- Backs up a buffer that catches a runaway carriage at the end of an aluminium beam.
- Datum: the midpoint between two M10 threads in the beam's face, 36 mm apart vertically.
- The buffer is 64 x 25 mm and 50 mm long, with an M8 thread in its back. That back must sit 25 mm from the datum, towards the carriage.
- The carriage has 60 kg at 2 m/s, or 120 J. The buffer yields 35 mm: 3.4 kN on average; allow 6.9 kN.
- Oil lines on the carriage pass 33 mm off the beam's face.
- The bellows round the beam fold in to 30 mm off the same face.
- Guide blocks pass 35 mm below the datum.
- 300 a year.

A 6.9 kN blow along the beam has to reach two M10 screws without the block yielding, so it is solid S235, milled to 64 x 50 x 27 mm and blackened. Shear in the screws is 6900 / (2 x 58 mm²) = 59 MPa.

The 27 mm height leaves 3 mm to the folds of the bellows and 6 mm to the passing oil lines. At 64 mm tall the block backs the whole buffer and still clears the guide blocks by 3 mm.

The buffer's M8 screw comes from behind, through a 9 mm hole along the full 50 mm, so a worn buffer is changed with the block in place. The hole runs between the two M10 screws, at half height. Counterbores 18 mm wide and 10.5 mm deep sink the M10 heads, so nothing stands up under the carriage.

The model, in FreeCAD:

```python
"""X stop block, laid on its back: the datum is the origin, the beam's face is z = 0, x is vertical on the machine, and the buffer goes on the -y face."""

import FreeCAD as App
import Part
from FreeCAD import Vector

UP = Vector(0, 0, 1)
REAR = Vector(0, 1, 0)

CLEAR = {4: 4.5, 5: 5.5, 6: 6.6, 8: 9, 10: 11, 12: 13.5, 20: 22}
SINK = {4: (7.5, 5.3), 6: (11, 6.5), 8: (15, 8.5), 10: (18, 10.5)}  # counterbores for ISO 4762 heads: diameter, depth
X_STOP_BLOCK = (64, 50, 27)
STOP_SCREWS = [Vector(-18, 0, 0), Vector(18, 0, 0)]


def holes(shape, points, face, d, depth):
    """Holes into a face that looks the given way."""
    for p in points:
        shape = shape.cut(Part.makeCylinder(d / 2, depth, p, face * -1))
    return shape


def sunk_holes(shape, points, face, m, depth):
    shape = holes(shape, points, face, CLEAR[m], depth)
    return holes(shape, points, face, *SINK[m])


w, length, h = X_STOP_BLOCK

part = Part.makeBox(w, length, h, Vector(-w / 2, -length / 2, 0))
part = sunk_holes(part, [p + Vector(0, 0, h) for p in STOP_SCREWS], UP, 10, h)
part = holes(part, [Vector(0, length / 2, h / 2)], REAR, CLEAR[8], length)

result = part.removeSplitter()
Part.show(result)
```
